Two pistons of a pneumatic gripper move as one, and this rod keeps their facing surfaces 22.5 mm apart. An M8 screw runs through all three and clamps them with 15 kN. From above, a 12.97 mm pilot reaches 5 mm below the upper piston. The lower piston, of aluminium, has a 13 mm centring bore 3.8 mm deep, with an O-ring recess at its mouth, 17 mm wide and 1.15 deep. Between the pistons the rod slides 16 mm through a seal in a fixed partition, at 6 bar, and its section is lost to the pistons' area. 400 a year are needed.

The seal wants a hard, smooth surface and the clamp a stiff column. The rod is turned and counterbored from 42CrMo4, induction-hardened where the seal runs, and ground.

A diameter of 22 mm is a compromise. Both ends are tapered to 21.1 mm so that the seal slips on. At the lower piston, whose recess takes the inner 17 mm, about 124 mm² are left to bear, and 15 kN gives 121 MPa, which a strong aluminium alloy stands. An 18 mm rod would have almost no face left there, while a thicker one would cost thrust.

The upper end has a 13 mm bore, 5.3 mm deep, for the pilot. The lower end has its own pilot, 12.97 mm across and 3.5 mm long, which centres the lower piston. An 8.5 mm hole passes the screw.

The part in OpenSCAD (millimetres):

```openscad
// Spacer rod.

$fn = 96;

COVER_T = 5;
SEAM_Z = 40;
EDGE = 0.3;
LEAD = 0.5;
PISTON_STROKE = 16;
BORE_LEAD_ANGLE = 20;
SPIGOT_H = 5;
RIM_H = 8;
END_GAP = 0.5;
CHAMBER_H = RIM_H + PISTON_STROKE + 2 * END_GAP;
COVER_Z = COVER_T + SPIGOT_H;
PARTITION_Z = SEAM_Z + SPIGOT_H;
ROOF_Z = COVER_Z + CHAMBER_H;
CEILING_Z = PARTITION_Z + CHAMBER_H;
// undersides of the rims
MAIN_PISTON_Z = CEILING_Z - END_GAP - RIM_H;
BOOSTER_PISTON_Z = ROOF_Z - END_GAP - RIM_H;
HUB_DROP = 4.5;
HUB_Z = MAIN_PISTON_Z - HUB_DROP;
ROD_LEAD = 1.2;
SPACER_D = 22;
SPACER_Z = BOOSTER_PISTON_Z + RIM_H;
SPACER_L = HUB_Z - SPACER_Z;
// the pilot from above passes the upper piston and centres this rod too
PILOT_D = 13;
PILOT_L = 5;
PILOT_PLAY = 0.03;
PILOT_SEAT = PILOT_L + EDGE;
SPACER_PILOT_L = 3.5;
STACK_HOLE_D = 8.5;

bore = STACK_HOLE_D / 2;
seat = PILOT_D / 2;
upper = SPACER_L - PILOT_SEAT;
pilot_r = (PILOT_D - PILOT_PLAY) / 2;
rod_r = SPACER_D / 2;
end_r = rod_r - ROD_LEAD * tan(BORE_LEAD_ANGLE);

rotate_extrude()
    polygon([
        // the pilot, from its end up to its shoulder
        [bore, -SPACER_PILOT_L],
        [pilot_r - LEAD, -SPACER_PILOT_L],
        [pilot_r, -SPACER_PILOT_L + LEAD],
        [pilot_r, 0],
        // the rod's side, with a lead-in for its seal at both ends
        [end_r, 0],
        [rod_r, ROD_LEAD],
        [rod_r, SPACER_L - ROD_LEAD],
        [end_r, SPACER_L],
        // the seat of the pilot from above
        [seat + EDGE, SPACER_L],
        [seat, SPACER_L - EDGE],
        [seat, upper],
        [bore, upper]
    ]);
```
